A steering wheel on a small robot carries six free rollers round its rim. The hub is split in the plane of the rollers, and this is its outer half. That plane is zero; outward is positive.

- Rollers: six, 60 degrees apart, centres on a radius of 16.5. Each is 10 mm thick at its middle, 8.7 mm at its ends and 10.6 mm long. They turn on pins of 2.2 × 14.2 mm that lie in the plane, along the tangent.
- Floor: 20.8 below the hub's centre when a roller is lowest. The wheel's axis rises outward from it by 17 degrees.
- Other half: three radial slots for 2.4 mm pegs, 2.7 deep, at a radius of 10.2, midway between rollers.
- Fixed stub: 5.75 mm at zero, narrowing by 1.5 degrees a side. A 7 mm washer sits on its end at 2.8.

The robot weighs 3.3 N. This half takes up to 0.24 N m. One per robot, 50,000 robots a year.

This half has to trap the roller pins, share the torque and run on the stub. I make it a plate of 2.6 mm in moulded ABS, which leaves 0.2 mm to the washer.

Six notches give each roller 0.2 mm at either end. Half-round grooves of 2.25 mm in the parting plane hold the pins. The lobes between the rollers end at a radius of about 20 mm, clear of the floor, and the corners of their outer edge are bevelled.

Three pegs of 2.4 mm go into the slots. They are 2.5 mm long and stop short of the slots' floors, so the two plates close on each other. Only the slots' flanks grip, so the pegs centre the halves even if they shrink differently. Each peg takes 240 / (3 × 10.2) = 8 N, or 1.7 MPa of shear.

The bore follows the stub's taper with 0.2 mm of play.

The part in build123d (millimetres):

```python
"""Rear hub."""

from math import cos, radians, sin, tan
from build123d import *

CUT = Mode.SUBTRACT


def polar(r, angle, about=(0, 0)):
    return (about[0] + r * cos(radians(angle)), about[1] + r * sin(radians(angle)))


DRAFT, FIT_DRAFT = 1.0, 0.6
RUN = 0.2  # play of a running fit, on the diameter
CASE_END = 48
GREEN_Z = -17
HEX_AT = (20.5, 3.2)
OUTPUT_Z = (16.7, 22)
ROLLERS = 6
ROLLER_R = 16.5
ROLLER_LENGTH = 10.6
ROLLER_PIN_D, ROLLER_PIN_LENGTH = 2.2, 14.2
TAIL_A = 122
REAR_A = HEX_AT[0] + CASE_END - GREEN_Z
TAIL_Z = TAIL_A - REAR_A
STUB_D, STUB_SLOPE = 6.8, 1.5
HUB_REAR = 2.6
HUB_PEG_R = 10.2
HUB_PEG = 2.4
HUB_PEG_ANGLES = (30, 150, 270)


def outline(*corners):
    """A polygon; a third number in a corner is its radius."""
    with BuildSketch() as sketch:
        with BuildLine():
            Polyline(*[c[:2] for c in corners], close=True)
        make_face()
        for c in corners:
            if len(c) > 2 and c[2]:
                fillet(sketch.vertices().sort_by_distance((c[0], c[1], 0))[0], c[2])
    return sketch.sketch


def disc(d, at=(0, 0)):
    with BuildSketch() as sketch:
        with Locations(at):
            Circle(d / 2)
    return sketch.sketch


def rise(sketch, z0, z1, slope=DRAFT, mode=Mode.ADD, round=0, bevel=0, on=Plane.XY):
    """Extrudes the sketch from z0 to z1, narrowing by the slope; round or bevel breaks the far edge."""
    way = on.z_dir * (1 if z1 > z0 else -1)
    axis = Axis((0, 0, 0), way)
    with BuildPart(mode=Mode.PRIVATE) as feature:
        extrude(on.offset(z0) * sketch, abs(z1 - z0), dir=way, clean=False)
        if slope:
            draft(feature.faces().sort_by(axis)[1:-1], Plane(on.offset(z0).origin, z_dir=way), slope)
        if round:
            fillet(feature.faces().sort_by(axis)[-1].edges(), round)
        if bevel:
            chamfer(feature.faces().sort_by(axis)[-1].edges(), bevel)
    add(feature.part, mode=mode)


def hole(d, at, z0, z1, slope=FIT_DRAFT, on=Plane.XY):
    """A cored hole with its mouth at z0."""
    rise(disc(d, at), z0, z1, slope, CUT, on=on)


def peg(d, at, z0, z1, slope=FIT_DRAFT, on=Plane.XY):
    """A peg with a lead-in at its tip."""
    rise(disc(d, at), z0, z1, slope, bevel=0.3, on=on)


def socket(d, at, z0, z1, slope=FIT_DRAFT, on=Plane.XY):
    """A hole with a lead-in at its mouth."""
    hole(d, at, z0, z1, slope, on)
    hole(d + 0.5, at, z0, z0 + (0.4 if z1 > z0 else -0.4), 45, on)


def turned(*corners, mode=Mode.ADD):
    """A profile of (radius, z) corners, revolved about z."""
    revolve(Plane.XZ * outline(*corners), Axis.Z, mode=mode)


def stub_d(z):
    return STUB_D - 2 * (z + TAIL_Z - OUTPUT_Z[0] + 0.2) * tan(radians(STUB_SLOPE))


def hub_half(thickness, bevel):
    pitch, half = 360 / ROLLERS, ROLLER_LENGTH / 2 + 0.2
    notch = [(19.4, -half), (11.9, -half), (11.2, -2.5), (11.2, 2.5), (11.9, half), (19.4, half)]
    way = 1 if thickness > 0 else -1
    with BuildPart() as hub:
        rise(outline(*[polar(y, k * pitch + 90, polar(x, k * pitch)) for k in range(ROLLERS) for x, y in notch]), 0, thickness, FIT_DRAFT)
        turned((21, thickness - way * (bevel + 0.8)), (21, thickness), (20.2 - bevel, thickness), mode=CUT)
        for k in range(ROLLERS):
            hole(ROLLER_PIN_D + 0.05, (ROLLER_R, 0), -ROLLER_PIN_LENGTH / 2 - 0.1, ROLLER_PIN_LENGTH / 2 + 0.1, 0, Plane(Rot(0, 0, k * pitch) * Plane.XZ.location))
    return hub.part


with BuildPart() as hub:
    add(hub_half(HUB_REAR, 0.5))
    socket(stub_d(0) + RUN, (0, 0), 0, HUB_REAR, STUB_SLOPE)
    for angle in HUB_PEG_ANGLES:
        peg(HUB_PEG, polar(HUB_PEG_R, angle), 0, -2.5)

result = hub.part
```
